Outer half of a window robot's track-drive case; it also holds gears and motor. Datum: x along the track from midway between the axles, y from the glass, z outward from the joint.

The inner half has 24 mm radii round the axles (x ±35, y 21.1) and a foot, x ±56.5, down to y 4. Its 2.9 mm screws come through 6.2 mm sockets at x ±8, y 21.1, floor z -9. On the x 35 axle, three 15-tooth planets of module 0.5 orbit at 7.5 mm, z -6.8 to -0.4, in a wheel bored 27.9; reaction 0.48 N m. Their 8.7 mm sun hub leads out to a 17 mm worm wheel, z 9.85 to 13.85. The idler's 3 mm shaft ends at z 4.

Motor: axis y 33.1, z 11.85, can 24.2 x 18.3 mm (y, z), x -25.2 to 22.8, front boss 8 x 2 mm; a 1 mm foam pad on each flat takes its torque. Worm bearing: 10 x 4 mm from x 41.3, thrust 22 N. A cover closes both. Foam under y 10.8 seals against 3,000 Pa. 100,000 yearly.

Gear centres, bearing seat and seal all hang on this piece, so it is glass-filled nylon, injection moulded and drawn straight along the axles.

The planets need an internal gear of 15 + 2 x 15 = 45 teeth. I mould it into the case, on a 27 mm boss that reaches into the wheel. About 1.6 mm is left behind the tooth roots, and each planet loads it with 0.48 N m / 11.25 mm / 3 = 14 N. A 9.3 mm hole lets the sun's hub through the 2 mm wall.

On the outside, a cradle rises to the motor's axis and ends there. Motor, worm and bearing are simply laid in, and the cover brings the other half of each bore. The bearing sits between two shoulders, which take the thrust both ways.

Bosses of 6 mm reach to z -9, where the inner half's sockets centre them. The idler's shaft has a blind seat. A 2 mm flange, x ±61, presses on the foam.

CAD program (build123d, mm):

```python
"""Gear housing. x and y are the brief's; z counts from the robot's middle, so that the joint with the inner half, the brief's z 0, lies at z = 70."""

import math
from functools import cache
from build123d import *

DRAFT, FINE_DRAFT = 1, 0.6
FLOOR = 2
THIN = 1.8
PILOT = 2.3
BOSS = 6
SMALL_PILOT = 1.7
SMALL_BOSS = 4.6
COVE, RIB_COVE = 0.9, 0.6  # radii of inside corners: between walls, and at the roots of ribs and small bosses
PLAN_COVE = COVE + 0.3  # where upright walls meet, so that the floor's cove runs round
HALF = 103.5  # half the robot's width; here it only sizes the helper floor in blended
DIP_Z = 7.6
FIELD_X = 56.5
WHEEL_X = 35  # both wheels from the middle
TRACK_PITCH = 5
BELT_BACK = 1
CORD_RISE = 0.4
WHEEL_TEETH, TREAD_T = 22, 3
WHEEL_R = round(WHEEL_TEETH * TRACK_PITCH / (2 * math.pi) - CORD_RISE, 1)  # the belt's cord runs on the pitch circle
TRACK_R = WHEEL_R + BELT_BACK + TREAD_T
CASE_SPLIT = 70
CASE_Z1 = 72
FOOT_Y = 4
CASE_R = TRACK_R + 0.9  # room round the track, too little for a tooth to jump
BRIM_X, BRIM_Y, BRIM_W = 61, DIP_Z + FLOOR + 1.2, 4.5  # sealing flange
TIE_X, TIE_Z = 8, 61  # screws that tie the half housings
SHAFT_D = 3
SHAFT_Z0 = 44
IDLER_SHAFT_L = 30
SEAT_BORE = 3.1
MODULE, BACKLASH = 0.5, 0.1
SUN_TEETH, PLANET_TEETH, WORM_WHEEL_TEETH = 15, 15, 32
RING_TEETH = SUN_TEETH + 2 * PLANET_TEETH
GEAR_Z = 63.2
RING_D = 27
TOOTH_LEAD = 0.4  # chamfer on the ends of teeth that slide into mesh
WORM_D = 8
WORM_END = 4.5
WORM_NECK = 1.8
JOURNAL_END = 1
BEARING_D = 10
BEARING_W = 4
BEARING_SHOULDER_D = 8
CLIP_GROOVE_W = 0.7
MOTOR_D, MOTOR_FLATS, MOTOR_L, ENCODER_L, MOTOR_X = 24.2, 18.3, 42, 6, 22.8  # 290 motor
MOTOR_BOSS_D = 8
MOTOR_PLAY, MOTOR_PAD_GAP = 0.4, 0.7  # round the can, and over its flats
WORM_Y = TRACK_R + (MODULE * WORM_WHEEL_TEETH + WORM_D) / 2
WORM_Z = CASE_Z1 + MOTOR_PAD_GAP + MOTOR_FLATS / 2
COVER_SCREWS = [(-30, 23), (33, 42.8), (47.6, 23.2)]
COVER_TIES = [(0,), (-90,), (120, 180)]  # the ways in which each screw's boss is tied to the walls


def edges_at(shape, z):
    """The edges that lie level at this height."""
    return shape.edges().filter_by(lambda edge: all(abs((edge @ t).Z - z) < 0.001 for t in (0, 0.5, 1)))


def blended(solid, narrow, wide, tip, root):
    """A drafted solid between two heights: rounded with tip at its narrow end, and coved with root into the floor at its wide end."""
    if tip:
        solid = solid.fillet(tip, edges_at(solid, narrow))
    if root:
        plan = Face.make_rect(8 * HALF, 8 * HALF, level(wide))
        floor = Solid.extrude(plan, (0, 0, wide - narrow))
        standing = solid.fuse(floor).solid()
        solid = standing.fillet(root, [e for e in edges_at(standing, wide) if e.length < 7 * HALF or e.geom_type != GeomType.LINE]).cut(floor).solid()
    return solid


def pull(sketch, amount, draft=DRAFT, mode=Mode.ADD, tip=0, root=0):
    """Extrudes a level sketch up or down, thinning by the draft as it goes; tip and root are radii at its narrow and its wide end."""
    solids = []
    for face in sketch.faces():
        solid, z = Solid.extrude(face, (0, 0, amount)), face.center().Z
        if draft:
            sides = [f for f in solid.faces() if f.bounding_box().size.Z > abs(amount) / 2]
            solid = solid.draft(sides, Plane(face.center(), z_dir=(0, 0, amount)), draft)
        solids.append(blended(solid, *((z, z + amount) if draft < 0 else (z + amount, z)), tip, root))
    add(solids, mode=mode)


def level(z):
    return Plane.XY.offset(z)


def rounds(places, d, z0, z1, draft=0, mode=Mode.ADD, tip=0, root=0):
    """Round bosses that are d across at z0 and, with draft, grow toward z1; tip and root are radii at z0 and z1."""
    r0, r1, high, low = d / 2, d / 2 + abs(z1 - z0) * math.tan(math.radians(draft)), abs(z1 - z0), level(min(z0, z1))
    boss = Solid.make_cone(*((r0, r1) if z0 < z1 else (r1, r0)), high, low) if draft else Solid.make_cylinder(r0, high, low)
    with Locations(*places):
        add(blended(boss, z0, z1, tip, root), mode=mode)


def holes(places, d, z0, z1, draft=0, tip=0):
    rounds(places, d, z0, z1, draft, Mode.SUBTRACT, tip)


def pilots(places, d, z0, z1):
    """Cored holes for thread-forming screws that enter at z0: d across in their middle, with draft."""
    holes(places, d + slope(abs(z1 - z0), FINE_DRAFT), z0, z1, -FINE_DRAFT)


def block(x0, x1, y0, y1, z0, z1, r=0, draft=DRAFT, mode=Mode.ADD, tip=0, root=0):
    """A rectangle with corners of radius r at z0, pulled to z1."""
    with BuildSketch(level(z0)) as plan:
        span(x0, x1, y0, y1, r)
    pull(plan.sketch, z1 - z0, draft, mode, tip, root)


def span(x0, x1, y0, y1, r=0, mode=Mode.ADD):
    with Locations(((x0 + x1) / 2, (y0 + y1) / 2)):
        if r:
            RectangleRounded(abs(x1 - x0), abs(y1 - y0), r, mode=mode)
        else:
            Rectangle(abs(x1 - x0), abs(y1 - y0), mode=mode)


def turned(points, mode=Mode.ADD, at=(0, 0)):
    """Revolves a half section of (radius, z) or (radius, z, fillet) about the upright through at."""
    with BuildSketch(Plane((*at, 0), x_dir=(1, 0, 0), z_dir=(0, -1, 0))) as section:
        add(outline(points))
    revolve(section.sketch, Axis((*at, 0), (0, 0, 1)), mode=mode)


def outline(points):
    """The face inside (x, y) or (x, y, corner radius)."""
    with BuildSketch() as shape:
        Polygon(*[p[:2] for p in points], align=None)
        for x, y, radius in (p for p in points if len(p) > 2 and p[2]):
            fillet(shape.vertices().sort_by_distance((x, y, 0))[0], radius)
    return shape.sketch


def coved(sketch, radius=PLAN_COVE):
    """The outline of a level sketch, with its inside corners rounded."""
    face = Face(sketch.face().outer_wire())
    corners = [v for v in face.vertices() if sum(face.is_inside(Vector(v) + Vector(polar(0.1, a))) for a in range(5, 360, 10)) > 19]
    return Sketch([face.fillet_2d(radius, corners)])


def polar(r, degrees):
    return r * math.cos(math.radians(degrees)), r * math.sin(math.radians(degrees))


def slope(length, degrees=DRAFT):
    return length * math.tan(math.radians(degrees))


def gear(teeth, tip=None, root=None, thinner=BACKLASH / 2, round_root=False):
    """An involute outline of 20 degrees with a tooth on +x."""
    pitch = MODULE * teeth / 2
    base, tip, root = pitch * math.cos(math.radians(20)), tip or pitch + MODULE, root or pitch - 1.25 * MODULE
    involute = lambda r: math.tan(a := math.acos(min(base / r, 1))) - a
    half = lambda r: math.degrees((math.pi * MODULE / 2 - thinner) / (2 * pitch) + involute(pitch) - involute(r))
    low, step = max(base, root), 360 / teeth
    with BuildSketch() as wheel:
        with BuildLine():
            for a in (k * step for k in range(teeth)):
                for side in (-1, 1):
                    ThreePointArc(*[polar(r, a + side * half(r)) for r in (low, (low + tip) / 2, tip)])
                    if low > root and not round_root:
                        Line(polar(root, a + side * half(low)), polar(low, a + side * half(low)))
                Line(polar(tip, a - half(tip)), polar(tip, a + half(tip)))
                if round_root:
                    ThreePointArc(polar(low, a + half(low)), polar(pitch - 1.4 * MODULE, a + step / 2), polar(low, a + step - half(low)))
                else:
                    Line(polar(root, a + half(low)), polar(root, a + step - half(low)))
        make_face()
    return wheel.sketch


AXLES = [(WHEEL_X, TRACK_R), (-WHEEL_X, TRACK_R)]  # drive wheel, idler
TIES = [(TIE_X, TRACK_R), (-TIE_X, TRACK_R)]
MOTOR_TAIL = MOTOR_X - MOTOR_L - ENCODER_L
MOTOR_PASSAGES = [(MOTOR_X + MOTOR_PLAY + THIN / 2, THIN + 1, MOTOR_BOSS_D + 0.1), (MOTOR_TAIL - MOTOR_PLAY - THIN / 2, THIN + 1, 4.5)]  # middle, length, bore
BEARING_Z = WORM_END + WORM_NECK  # along the worm, from the mesh
CLIP_Z = BEARING_Z + BEARING_W
WORM_TIP_Z = CLIP_Z + CLIP_GROOVE_W + JOURNAL_END
SADDLE_X0, SADDLE_X1, WORM_ROOM = WHEEL_X + WORM_END + 0.5, WHEEL_X + WORM_TIP_Z + 0.8, BEARING_D / 2 + 0.2
BEARING_SEAT = [((SADDLE_X0 + SADDLE_X1 - 0.5) / 2, SADDLE_X1 - SADDLE_X0 + 0.5, BEARING_SHOULDER_D), (WHEEL_X + BEARING_Z + BEARING_W / 2, BEARING_W + 0.1, BEARING_D)]
SUN_HUB_D = MODULE * (SUN_TEETH + 2)


def case_outline():
    """Both half housings at their joint: hood and foot."""
    with BuildSketch() as side:
        with Locations((0, TRACK_R)):
            SlotCenterToCenter(2 * WHEEL_X, 2 * (CASE_R + FLOOR))
        span(-2 * BRIM_X, 2 * BRIM_X, -TRACK_R, BRIM_Y + 1, mode=Mode.SUBTRACT)
        span(-FIELD_X, FIELD_X, FOOT_Y, BRIM_Y + 1)
    return side.sketch


def worm_box(*rooms, wall=0.0):
    """Plan of the named rooms, grown by wall; only the walls go on round the bearing's saddle."""
    corner, front = PLAN_COVE + wall, MOTOR_X + MOTOR_PLAY + THIN - 3 * wall
    with BuildSketch() as plan:
        if "wheel" in rooms:
            with Locations(AXLES[0]):
                Circle(MODULE * (WORM_WHEEL_TEETH + 2) / 2 + 0.45 + 0.75 * wall)
            span(front, SADDLE_X0 + wall, TRACK_R + 1, WORM_Y + 2, corner)
        if "worm" in rooms:
            span(front, SADDLE_X1 + wall if wall else SADDLE_X0, WORM_Y - WORM_ROOM - wall, WORM_Y + WORM_ROOM + wall, corner)
        if "motor" in rooms:
            grown = MOTOR_PLAY + wall
            span(MOTOR_TAIL - grown, MOTOR_X + grown, WORM_Y - MOTOR_D / 2 - grown, WORM_Y + MOTOR_D / 2 + grown, corner)
    return plan.sketch


def half_bores():
    """In the joint face: one centres the motor's boss, one lets its lead out, and a seat with two shoulders holds the worm's bearing."""
    for x, length, d in MOTOR_PASSAGES + BEARING_SEAT:
        with Locations(Location((x, WORM_Y, WORM_Z), (0, 90, 0))):
            Cylinder(d / 2, length, mode=Mode.SUBTRACT)


@cache
def make_gear_housing():
    with BuildPart() as case:
        with BuildSketch(level(CASE_SPLIT)) as plate:
            add(case_outline())
            span(-BRIM_X, BRIM_X, BRIM_Y, BRIM_Y + FLOOR)
            add(worm_box("motor", "worm", wall=THIN + COVE + 0.2))
            with Locations(COVER_SCREWS[1]):
                Circle(SMALL_BOSS / 2 + COVE + 0.6)
        pull(plan := coved(plate.sketch, COVE), CASE_Z1 - CASE_SPLIT, 0)
        with BuildPart(mode=Mode.PRIVATE) as brim:
            block(-BRIM_X, BRIM_X, BRIM_Y, BRIM_Y + FLOOR, CASE_Z1, CASE_Z1 + BRIM_W, 0, FINE_DRAFT, root=COVE)
            pull(Pos(0, 0, CASE_Z1 - CASE_SPLIT) * plan, BRIM_W, 0, Mode.INTERSECT)
        add(brim.part)

        # Lower half of the motor's cradle and the worm's box, with the cover's bosses tied to them
        with BuildSketch(level(WORM_Z)) as cradle:
            add(worm_box("motor", "worm", "wheel", wall=THIN))
            with Locations(*COVER_SCREWS):
                Circle(SMALL_BOSS / 2 + 0.3)
            with Locations(*[Pos(screw) * Rot(0, 0, turn) for screw, turns in zip(COVER_SCREWS, COVER_TIES) for turn in turns]):
                Rectangle(SMALL_BOSS, SMALL_BOSS + 0.6, align=(Align.MIN, Align.CENTER))
        pull(coved(cradle.sketch), CASE_Z1 - WORM_Z, -FINE_DRAFT, root=COVE)
        rounds(COVER_SCREWS, SMALL_BOSS - 0.6, WORM_Z + 1, WORM_Z, 5)
        pilots(COVER_SCREWS, SMALL_PILOT, WORM_Z + 1, CASE_Z1 + 2)
        for room in (worm_box("motor"), coved(worm_box("worm", "wheel"), RIB_COVE)):
            pull(Pos(0, 0, WORM_Z) * room, CASE_Z1 - WORM_Z, FINE_DRAFT, Mode.SUBTRACT, COVE)
        half_bores()
        block(SADDLE_X0 + 1.5, SADDLE_X1 - 0.3, WORM_Y - 3.2, WORM_Y + 3.2, WORM_Z, CASE_Z1, PLAN_COVE, DRAFT, Mode.SUBTRACT, COVE)  # cores the saddle out; the bearing lies on both flanks

        # Ring gear, which reaches into the drive wheel
        rounds(AXLES[:1], RING_D, GEAR_Z, CASE_SPLIT, FINE_DRAFT, root=RIB_COVE)
        pitch = MODULE * RING_TEETH / 2
        pull(Pos(*AXLES[0], GEAR_Z) * gear(RING_TEETH, pitch + 1.25 * MODULE, pitch - 0.65 * MODULE, -BACKLASH / 2), CASE_SPLIT - GEAR_Z, 0, Mode.SUBTRACT)
        turned([(0, GEAR_Z), (pitch + MODULE, GEAR_Z), (pitch - MODULE, GEAR_Z + 1.5 * TOOTH_LEAD), (0, GEAR_Z + 1.5 * TOOTH_LEAD)], Mode.SUBTRACT, AXLES[0])
        holes(AXLES[:1], SUN_HUB_D + 0.8, CASE_SPLIT, CASE_Z1)

        # Blind seat of the idler's shaft; bosses of the tie screws
        end = SHAFT_Z0 + IDLER_SHAFT_L + 0.3
        rounds(AXLES[1:], 7, end + 1.6, CASE_Z1, DRAFT, root=COVE)
        turned([(0, CASE_SPLIT), (SHAFT_D / 2 + 0.4, CASE_SPLIT), (SEAT_BORE / 2, CASE_SPLIT + 0.4), (SEAT_BORE / 2, end), (0, end)], Mode.SUBTRACT, AXLES[1])
        rounds(TIES, BOSS, TIE_Z, CASE_SPLIT, FINE_DRAFT, root=COVE)
        pilots(TIES, PILOT, TIE_Z, CASE_SPLIT)
    return case.part


result = make_gear_housing()
```
